- Outer half of a toy leopard's left front leg, from sole to cuff. White, with claws, and no screw heads on this side.
- Datum: the paw's tip on the floor. The leg's flat joint plane runs straight back from there; sizes are back and up in mm.
- Inner half: meets this one on the joint plane. Two 2.9 × 9.5 mm tapping screws come through it at (25.5, 13) and (45, 21.5), and reach 7 mm past the plane. It has a recess at each screw, 5.5 mm across and 1 mm deep.
- Leg lever: a nylon bar that comes in at the cuff, about 41 up. Its neck, 7.7 mm wide along the joint plane and about 3.4 mm thick across it, crosses 21.5 up at about 31 back, with shoulders above and below a gap of 1.3 mm.
- The floor pushes up with 25 N when a child leans on the toy. It also gets dropped.
- Yearly need: 100,000.

The outside has to look like a paw and stay free of screws, so this half carries the blind bosses. It is an ABS shell with 1.5 mm walls, moulded with its opening towards the joint plane. The inside keeps further off the front and the flank wherever they lean in. At one even distance from the edge it would leave only about 1.2 mm of wall down the front of the toes and about 1.0 mm just above the crease, where a dropped toy can land. The sole is closed and flat, 45 mm long.

Both bosses are 5.4 mm across, with 2.3 mm pilots for the 2.9 mm screws. They stand 1 mm past the joint plane and enter the inner half's recesses, which lines the halves up before the screws bite.

A level rib, 1.2 mm thick, runs at 21.5 mm up from the front wall to the rear boss. It is notched to fit the lever's neck, and the cuff is notched for the bar above. The neck's shoulders bear on the rib, so the 25 N from the floor passes straight into the lever and the screws mainly hold the halves shut.

Two rounded claws, 6.6 mm wide, stand 0.9 and 1.5 mm proud and lean with the wall. On the flank towards the joint plane a plain round claw would undercut the mould: the 0.9 mm one, nearer the tip, by 0.1 to 0.2 mm, and the 1.5 mm one by about 0.05 mm near its top. So both flanks are filled out: from the claw's crest they run along the draw with at least 1° of draft, and fade into the wall within about 4 mm.

The part in CadQuery (millimetres):

```python
"""Front outer left."""

import math
import cadquery as cq
from cadquery import Vector

WALL = 1.5
RIB = 1.2
DRAFT = 1
RIB_DRAFT = 0.6
PILOT = 2.3
BOSS = 5.4
PAW_TIP, LEG_TOE = (49.5, 0, 0), 31
LEG_ROWS = [(0, 0, 45, 0, 25), (2.5, 8, 46, 3, 24.5), (6, 15, 47, 5.5, 23.5), (13, 21.5, 48.5, 10, 21.8), (23, 32, 50.5, 18, 19), (33.5, 45, 52, 27.5, 15.5)]
COLLAR_ROWS = [(33.5, 39.5, 46.5, 27, 12.5), (37.5, 44.5, 51, 31, 12), (41, 47.5, 54, 35, 11)]
CLAW_WIDE, CLAW_HIGH, PAW_CREASE, CUFF_ROUND = 6.6, 10, 2, 1.4  # the crease runs along that row
PAW_CLAWS = [(30, 15, 0.9), (63, 9, 1.5)]  # degrees round the sole from its tip, the lean of the wall there, and how proud it stands
LEG_SCREWS = [(25.5, 13), (45, 21.5)]  # back, up
LEG_RIB_Z = LEG_SCREWS[1][1]  # a rib in each shell grips the neck of the shoulder lever's root
SHOULDER_AT = (52, 54)
TAB_X = (25.8, 28.3)
SHOULDER_X = (21, 29.6)
ROOT_WAY = 230
ROOT_WIDE = 10.4
ROOT_STRAIGHT = 16
ROOT_BEND = 41.3
ROOT_NECK_Y = 26.5
ROOT_NECK = (4, 6.6)
ROOT_SHOULDER = 1.5

SIDE = cq.Plane.named("YZ")


def lean(degrees):
    return math.tan(math.radians(degrees))


def eased(rows, count):
    """Rows at even steps, on curves through the given ones that never overshoot."""
    steps = [math.dist(a, b) for a, b in zip(rows, rows[1:])]
    rates = [[(v - u) / h for u, v in zip(a, b)] for a, b, h in zip(rows, rows[1:], steps)]
    slopes = [rates[0], *([2 * p * q / (p + q) if p * q > 0 else 0 for p, q in zip(a, b)] for a, b in zip(rates, rates[1:])), rates[-1]]
    out = []
    for i in range(count):
        s, k = i * sum(steps) / (count - 1), 0
        while k < len(steps) - 1 and s > steps[k]:
            s, k = s - steps[k], k + 1
        t, h = s / steps[k], steps[k]
        out.append([(1 + 2 * t) * (1 - t) ** 2 * a + t * (1 - t) ** 2 * h * p + t * t * (3 - 2 * t) * b + t * t * (t - 1) * h * q
                    for a, b, p, q in zip(rows[k], rows[k + 1], slopes[k], slopes[k + 1])])
    return out


def half_limb(rows, wall=0.0, count=16, crease=None):
    """Half of a limb, on the outer side of the seam. rows: (u, v of one edge, u, v of the other, half width). With a wall: the room inside. It may kink at one row."""
    kink = count // 4
    if crease:
        rows = eased(rows[:crease + 1], kink + 1) + eased(rows[crease:], count - kink)[1:]
    else:
        rows = eased(rows, count)
    way = lambda a, b: Vector(b[0] + b[2] - a[0] - a[2], b[1] + b[3] - a[1] - a[3]).normalized()
    past_seam = 0.5 if wall else 0.0
    sections = []
    for k, (u0, v0, u1, v1, wide) in enumerate(rows):
        end = 1 - 2 * k / (count - 1)  # the end faces lean in, for draft
        across = Vector(u1 - u0, v1 - v0).normalized()
        onward = Vector(-across.y, across.x)
        onward = onward * math.copysign(1, onward.dot(way(rows[max(k - 1, 0)], rows[min(k + 1, count - 1)])))
        front, flank = wall * 1.1, wall  # where the limb leans in, the room inside keeps further off, so that the wall stays full
        for a, b in zip(rows[max(k - 1, 0):k + 2], rows[max(k, 1):k + 2]):
            edge = Vector(b[0] - a[0], b[1] - a[1])
            core = Vector(b[0] + b[2] - a[0] - a[2], b[1] + b[3] - a[1] - a[3]) * 0.5
            slopes = edge.dot(across) / edge.dot(onward), (a[4] - b[4]) / core.dot(onward)
            front, flank = [max(least, wall * (math.hypot(1, slope) + end * slope)) for least, slope in zip((front, flank), slopes)]
        centre = Vector(u0 + u1, v0 + v1) * 0.5 + onward * (wall * end) + across * ((front - wall * 1.1) / 2)
        long = math.dist((u0, v0), (u1, v1)) / 2 - (front + wall * 1.1) / 2
        out = Vector(0, 0, 1) + onward * (lean(DRAFT) * end)
        arc = []
        for j in range(11):
            t = math.pi * j / 10
            point = (centre + across * ((long - lean(DRAFT) * wide * math.sin(t)) * math.cos(t))
                     + out * ((wide - flank + past_seam) * math.sin(t) - past_seam))
            arc.append(SIDE.toWorldCoords(point))
        sections.append(cq.Wire.assembleEdges([
            cq.Edge.makeSpline(arc, parameters=list(range(11))),
            cq.Edge.makeLine(arc[-1], arc[0]),
        ]))
    if crease:
        return cq.Workplane(obj=cq.Solid.makeLoft(sections[:kink + 1])).union(cq.Solid.makeLoft(sections[kink:]))
    return cq.Workplane(obj=cq.Solid.makeLoft(sections))


def leg_skins(wall=0.0):
    """Paw and shin, and the collar over them."""
    skins = half_limb(LEG_ROWS, wall, 20, PAW_CREASE), half_limb(COLLAR_ROWS, wall, 4)
    if wall:
        return skins
    return [
        skin.edges()
        .filter(lambda edge: edge.positionAt(0.5).x > 5)
        .sort(lambda edge: edge.positionAt(0.5).z)[-1]
        .fillet(CUFF_ROUND)
        for skin in skins
    ]


def lateral(at, x0, x1, d, draft=0.0):
    """A post along x at (y, z), d across at x0; a positive draft widens it along its way."""
    long, start, way = x1 - x0, Vector(x0, *at), Vector(1, 0, 0)
    if draft:
        return cq.Workplane(obj=cq.Solid.makeCone(d / 2, d / 2 + long * lean(draft), long, start, way))
    return cq.Workplane(obj=cq.Solid.makeCylinder(d / 2, long, start, way))


def grown(outline, by):
    """The counterclockwise outline moved outward."""
    points, out = [Vector(*p) for p in outline], []
    for before, point, after in zip(points[-1:] + points, points, points[1:] + points[:1]):
        a, b = (point - before).normalized(), (after - point).normalized()
        out.append(point + Vector(a.y + b.y, -a.x - b.x) * (by / (1 + a.dot(b))))
    return [(p.x, p.y) for p in out]


def towards(at, degrees, far):
    return at[0] + far * math.cos(math.radians(degrees)), at[1] + far * math.sin(math.radians(degrees))


def claw(at, out, slope, proud, wide=CLAW_WIDE):
    """A rounded rib that stands on the sole's edge at that point and leans back with the wall. Its flank towards the seam runs along the draw."""
    radius = (wide**2 / 4 + proud**2) / (2 * proud)
    top = CLAW_HIGH - wide / 2
    rib = (
        cq.Workplane("XZ")
        .moveTo(0, -3)
        .lineTo(radius, -3)
        .lineTo(radius, top)
        .threePointArc((radius * math.sqrt(0.5), top + radius * math.sqrt(0.5)), (0, top + radius))
        .close()
        .revolve(360, (0, 0, 0), (0, 1, 0))
    )
    stand = (
        cq.Location(cq.Plane(origin=(*at, 0), xDir=(-out[0], -out[1], 0), normal=(0, 0, 1)))
        * cq.Location((0, 0, 0), (0, 1, 0), slope)
        * cq.Location((radius - proud, 0, 0))
    )
    crest = at[0] - out[0] * (radius - proud) * math.cos(math.radians(slope)) + radius * lean(DRAFT)  # beyond it the round would undercut the mould
    outer = cq.Workplane(obj=rib.val().moved(stand)).intersect(
        cq.Workplane("XY", origin=(crest, -100, -100)).box(100, 200, 200, centered=False)
    )
    flank = cq.Solid.extrudeLinear(outer.faces("<X").val(), Vector(-1, -lean(DRAFT), lean(DRAFT)) * 8)  # it ends inside the wall
    sole = cq.Plane(origin=(0, 0, 0.05), xDir=(1, 0, lean(DRAFT)), normal=(-lean(DRAFT), 0, 1))
    return (
        outer.union(flank)
        .intersect(cq.Workplane(sole).box(200, 200, 100, centered=(True, True, False)))
        .intersect(cq.Workplane("XY", origin=(0.5, -9, 0)).box(39.5, 69, 30, centered=False))
    )


def on_oval(half, long, degrees):
    """A point so far round an oval from its front, and the way out from it."""
    s, c = math.sin(math.radians(degrees)), math.cos(math.radians(degrees))
    way = Vector(long * s, -half * c).normalized()
    return (half * s, -long * c), (way.x, way.y)


def on_root(along, behind):
    """A point so far down the shoulder lever from its pivot, and so far behind its middle."""
    return towards(towards(SHOULDER_AT, ROOT_WAY, along), ROOT_WAY + 90, behind)


def inside_of(x, past_seam):
    """All that lies inside a face of the lever: it runs at x, and from the bend on leans out to so far past the leg's seam at the neck."""
    slope = (PAW_TIP[0] - ROOT_NECK_Y * lean(LEG_TOE) + past_seam - x) / (ROOT_BEND - ROOT_NECK_Y)
    return (
        cq.Workplane("XY", origin=(0, 0, -20))
        .polyline([(0, 100), (x, 100), (x, ROOT_BEND), (x + slope * (ROOT_BEND + 10), -10), (0, -10)])
        .close()
        .extrude(120)
    )


def lever_root():
    """The bar from the pivot into the leg; its neck lies in the leg's rib."""
    neck, foot, gap = ROOT_NECK[1] / 2, ROOT_NECK[1] / 2 + ROOT_SHOULDER, RIB / 2 + 0.05
    notch = [(foot, gap), (neck, gap), (neck, -gap), (foot, -gap), (foot, -gap - 2.5)]

    def edge(way, steps):
        return [on_root(0, way * ROOT_WIDE / 2), on_root(ROOT_STRAIGHT, way * ROOT_WIDE / 2),
                *((ROOT_NECK_Y + way * half, LEG_RIB_Z + up) for half, up in steps)]

    outline = edge(-1, [(foot, gap + 1.5)] + notch) + edge(1, notch)[::-1]
    long = 39 - (SHOULDER_X[0] - 1)
    return (
        cq.Workplane("YZ", origin=(39, 0, 0))
        .polyline(outline)
        .close()
        .workplane(offset=-long)
        .polyline(grown(outline, -long * lean(RIB_DRAFT)))
        .close()
        .loft(ruled=True)
        .intersect(inside_of(TAB_X[1], ROOT_NECK[0] / 2))
        .cut(inside_of(SHOULDER_X[0] + 0.3, -ROOT_NECK[0] / 2))
    )


def lever_notches():
    """The room in a shell's collar and rib, in which the leg's screws clamp the shoulder lever."""
    # from the product's frame into the front leg's: y along the leg's seam, x outward
    root = lever_root().translate((-PAW_TIP[0], 0, 0)).rotate((0, 0, 0), (0, 0, 1), -LEG_TOE)
    faces = root.faces().filter(lambda face: face.normalAt().x > 0.05).vals()
    return [cq.Solid.extrudeLinear(face, Vector(-30, 0, 0)) for face in faces]


def leg_shell(core):
    half, long = LEG_ROWS[0][4], LEG_ROWS[0][2] / 2
    shin, collar = leg_skins()
    shell = shin.union(collar)
    for degrees, slope, proud in PAW_CLAWS:
        (x, y), out = on_oval(half, long, degrees)
        shell = shell.union(claw((x, y + long), out, slope, proud))
    for room in leg_skins(WALL):
        shell = shell.cut(room)
    deep, back = 29.95, LEG_SCREWS[1][0]
    widening = 2 * deep * lean(RIB_DRAFT)
    rib = (
        cq.Workplane("YZ", origin=(0.05, back / 2, LEG_RIB_Z))
        .rect(back, RIB)
        .workplane(offset=deep)
        .rect(back + widening, RIB + widening)
        .loft(ruled=True)
    )
    shell = shell.union(rib.intersect(core))
    for notch in lever_notches():
        shell = shell.cut(notch)
    return shell


def make_front_outer_left():
    core = leg_skins(0.8)[0]
    pilot_room = leg_skins(WALL + 0.1)[0]
    shell = leg_shell(core)
    for at in LEG_SCREWS:
        shell = (
            shell.union(lateral(at, 0, 30, BOSS, RIB_DRAFT).intersect(core))
            .union(lateral(at, -1, 0, BOSS))
            .cut(lateral(at, 0, 30, PILOT, -0.5).intersect(pilot_room))
            .cut(lateral(at, -1, 1, PILOT))
        )
    return shell


result = make_front_outer_left()
```
